- Job: body of a robotic thumb's end link. It houses the tip joint's drive and backs the touch pad.
- Datum: tip joint axis; z to the tip, y to the nail side, x across.
- Drive: 11.4 mm wide over its side faces, with a 10 mm motor that ends 31 mm from the axis. The motor's centre starts 6.1 mm behind the axis and leans 4° to the nail. M1.6 threads on both sides at (y, z) = (7.8, -2.6) and (8.1, 1.4). A key on each side, 2 × 1.8 mm and centred at (4.3, 5.8), stands 1 mm proud.
- Previous link: 11.2 mm discs turn about the axis outside the drive.
- Side cover: closes the +x side from x = 5.7.
- Force sensor: film, 8 × 11 × 0.3 mm, under the soft pad on the front.
- Load: 6.5 N on the pad, 42 mm from the axis.
- The padded tip should reach about 50 mm.
- 300 a year.

The drive fills the lower two thirds of the link, so the body is a shell round it, open on one side. That lets the drive drop in sideways and lets a mill reach the whole pocket. The load is only 6.5 × 0.042 = 0.27 N·m, which 6061-T6 carries easily.

The pocket is 11.4 mm wide and ends at z = 33.6, just past the motor. From z = 18 up its front is open too, and only the pad covers it. Beyond it a core 8.8 mm wide stands forward into the pad. Its sloping front face is 11.5 mm long and takes the sensor, so a press on the pad there, as at 42 mm, goes through the film into solid metal. A press lower down, over the motor, misses both.

The closed side wall is 3.3 mm thick at the drive. Two screw heads are sunk into it and bear on 1.75 mm, and a seat 1.1 mm deep takes the drive's key. Round the axis the wall is cut to 5.8 mm radius, 0.2 mm clear of the turning disc. Two M1.6 threads for the cover lie behind the motor and in the solid end. Two slots 1.7 mm wide vent the motor.

CAD program (FreeCAD, mm):

```python
"""Thumb tip."""

import math

import FreeCAD as App
import Part
from FreeCAD import Vector

THUMB_TIP_LEAN = 4  # the tip's motor leans toward the nail
CASE_FOOT = -7
GAP_HALF = 5.7  # the lands that a case is screwed by, and the cheeks that close on them
CASE_SCREWS = [(8, -2), (8, 2)]
CASE_KEY = (2.9, 4.9, CASE_FOOT, -5.2)
KEY_SEAT = (0.6, 0.8, 6.8)
NOTCH_R = 5.8
HEAD_ROOM_D = 3.4
CLOSE_16 = 1.7  # ISO 273 fine
LONG_SEAT = 7.45
CORE_HALF = 4.4
THUMB_TIP_ROWS = [(-9, 9, -6, 16.8, 5, 5, 5), (0, 9, -6, 16.7, 5, 5, 5), (6, 9, -5.5, 16.6, 5, 5, 5), (11, 9, -3.3, 16.4, 5, 5, 5), (18, 9, -1.5, 16.1, 5.5, 5, 5), (26, 8.8, -1.2, 15.7, 6.5, 5, 5),
                  (35, 8.5, -1.4, 15.2, 7, 5, 5.5), (42, 7.6, -0.2, 15, 7, 5, 6), (46, 5.9, 2.2, 14.5, 5.7, 4.5, 5), (48.6, 3.6, 5.3, 12.9, 3.5, 3, 3.3), (49.7, 0.9, 8.7, 10.5, 0.8, 0.8, 0.8)]
THUMB_TIP_SIDE = [(-8, 7), (-3.5, 4.6), (0, 0), (5, -1.6), (7.3, -6.35, 2.8), (12.1, -6, 4.8), (19, 3.2), (19, 55), (-8, 55)]
THUMB_TIP_ROOM = [(-10, -12), (-10, 7.4), (-3.6, 7.4), (-0.9, 14, 5), (0.1, 17.5), (0.1, 33.6), (13.8, 33.6, 1.6), (11.9, 7, 3), (11.9, 5.5, 1), (14.6, 3, 2), (14.6, -12)]
THUMB_TIP_PAD = [(-8, 16), (1.8, 18.8, 7), (6.6, 28.7, 20), (9.1, 40.5, 20), (11.8, 52), (-8, 52)]
THUMB_TIP_CORE = [(1.2, 33.6), (3.7, 44.8, 0.5), (6.5, 46.3, 2), (13, 46.3), (13, 33.6)]
THUMB_TIP_VENTS = [((5.5, 8.6), (5.4, 19.4)), ((9.5, 8.4), (9.1, 25.8))]
THUMB_TIP_SCREW = (13.9, 8.8)
NAIL_SCREW = (11.9, 42.5)
NAIL_RELIEF_D = 2.2  # the tapped hole's mouth clears the screw's cone
VENT_W = 1.7


def outline(corners, x):
    """A face across x through corners (y, z); a third number rounds that corner."""
    points, turns = [Vector(x, c[0], c[1]) for c in corners], []
    for k, (p, c) in enumerate(zip(points, corners)):
        if len(c) == 2:
            turns.append([p])
            continue
        a, b = (points[k - 1] - p).normalize(), (points[(k + 1) % len(points)] - p).normalize()
        half = a.getAngle(b) / 2
        run = c[2] / math.tan(half)
        turns.append([p + a * run, p + (a + b).normalize() * (c[2] / math.sin(half) - c[2]), p + b * run])
    edges = []
    for turn, following in zip(turns, turns[1:] + turns[:1]):
        if len(turn) == 3:
            edges.append(Part.Arc(*turn).toShape())
        edges.append(Part.LineSegment(turn[-1], following[0]).toShape())
    return Part.Face(Part.Wire(edges))


def prism(corners, x0, x1):
    """An outline that runs from x0 to x1."""
    return outline(corners, x0).extrude(Vector(x1 - x0, 0, 0))


def slot(start, end, width, x0, x1):
    """A round-ended slot between two centres (y, z), from x0 to x1."""
    a, b = Vector(x0, *start), Vector(x0, *end)
    along = (b - a).normalize() * (width / 2)
    across = Vector(0, -along.z, along.y)
    edges = [
        Part.LineSegment(a - across, b - across).toShape(),
        Part.Arc(b - across, b + along, b + across).toShape(),
        Part.LineSegment(b + across, a + across).toShape(),
        Part.Arc(a + across, a - along, a - across).toShape(),
    ]
    return Part.Face(Part.Wire(edges)).extrude(Vector(x1 - x0, 0, 0))


def bores(x, centres, d, depth):
    """Flat-bottomed or through holes from a plane across x."""
    direction = Vector(math.copysign(1, depth), 0, 0)
    return [Part.makeCylinder(d / 2, abs(depth), Vector(x, y, z), direction) for y, z in centres]


def section(z, half, y0, y1, nose, back_depth, back_width):
    """A link's outline at height z: four flats joined by quarter ellipses."""
    fit, pull = min(1, 0.985 * (y1 - y0) / (nose + back_depth)), 0.552
    corners = []
    for sx, y, wide, deep in ((1, y0, nose, nose), (1, y1, back_width, -back_depth), (-1, y1, back_width, -back_depth), (-1, y0, nose, nose)):
        tip = Vector(sx * half, y, z)
        a, b = tip - Vector(sx * min(wide, 0.985 * half), 0, 0), tip + Vector(0, deep * fit, 0)
        corners.append([a, a + (tip - a) * pull, b + (tip - b) * pull, b][::1 if sx * deep > 0 else -1])
    edges = []
    for c, following in zip(corners, corners[1:] + corners[:1]):
        curve = Part.BezierCurve()
        curve.setPoles(c)
        edges += [curve.toShape(), Part.LineSegment(c[-1], following[0]).toShape()]
    return Part.Wire(edges)


def even(rows, count=22):
    """Rows at even steps on curves that never overshoot the given ones."""
    steps = [math.hypot(b[0] - a[0], max(abs(v - u) for u, v in zip(a[1:4], b[1:4]))) for a, b in zip(rows, rows[1:])]
    rates = [[(v - u) / h for u, v in zip(a, b)] for a, b, h in zip(rows, rows[1:], steps)]
    slopes = [rates[0], *([2 * p * q / (p + q) if p * q > 0 else 0 for p, q in zip(a, b)] for a, b in zip(rates, rates[1:])), rates[-1]]
    out = []
    for i in range(count):
        s, k = i * sum(steps) / (count - 1), 0
        while k < len(steps) - 1 and s > steps[k]:
            s, k = s - steps[k], k + 1
        t, h = s / steps[k], steps[k]
        out.append([(1 + 2 * t) * (1 - t) ** 2 * a + t * (1 - t) ** 2 * h * p + t * t * (3 - 2 * t) * b + t * t * (t - 1) * h * q
                    for a, b, p, q in zip(rows[k], rows[k + 1], slopes[k], slopes[k + 1])])
    return out


def skin(rows):
    """The smooth solid through rows."""
    return Part.makeLoft([section(*row) for row in even(rows)], True, False, False, 8)


def leaned(points, angle):
    """Points (y, z) of a module that stands motor up and leans toward +y."""
    c, s = math.cos(math.radians(angle)), math.sin(math.radians(angle))
    return [(y * c + z * s, z * c - y * s) for y, z in points]


def key_seat():
    """Room for a case's two keys; it runs out into the hinge's notch."""
    (y0, y1, z0, _), (overrun, corner, floor) = CASE_KEY, KEY_SEAT
    top = overrun - z0
    corners = leaned([(y0, 0), (y1, 0), (y1, top), (y0, top)], THUMB_TIP_LEAN)
    return prism([(y, z, corner) for y, z in corners], -floor, floor)


def tip_recess(region, core):
    return prism(region, -14, 14).cut(prism(core, -CORE_HALF, CORE_HALF))


def thumb_tip_link():
    """The link up to the land that its cover closes on."""
    link = skin(THUMB_TIP_ROWS).common(prism(THUMB_TIP_SIDE, -12, GAP_HALF))
    link = link.cut(Part.makeCylinder(NOTCH_R, 24, Vector(-12, 0, 0), Vector(1, 0, 0)))
    for a, b in THUMB_TIP_VENTS:
        link = link.cut(slot(a, b, VENT_W, -12, 12))
    link = link.cut(tip_recess(THUMB_TIP_PAD, THUMB_TIP_CORE))
    link = link.cut(prism(THUMB_TIP_ROOM, -GAP_HALF, GAP_HALF + 1))

    # Counterbored holes for M1.6 screws through the side wall
    case_screws = leaned(CASE_SCREWS, THUMB_TIP_LEAN)
    holes = bores(-GAP_HALF, case_screws, CLOSE_16, -6)
    holes += bores(-LONG_SEAT, case_screws, HEAD_ROOM_D, -6)
    holes.append(key_seat())

    holes += bores(GAP_HALF, [THUMB_TIP_SCREW, NAIL_SCREW], 1.6, -4.6)
    holes.append(Part.makeCone(NAIL_RELIEF_D / 2, 1.6 / 2, (NAIL_RELIEF_D - 1.6) / 2, Vector(GAP_HALF, *NAIL_SCREW), Vector(-1, 0, 0)))
    for hole in holes:
        link = link.cut(hole)
    return link.removeSplitter()


result = thumb_tip_link()
Part.show(result)
```
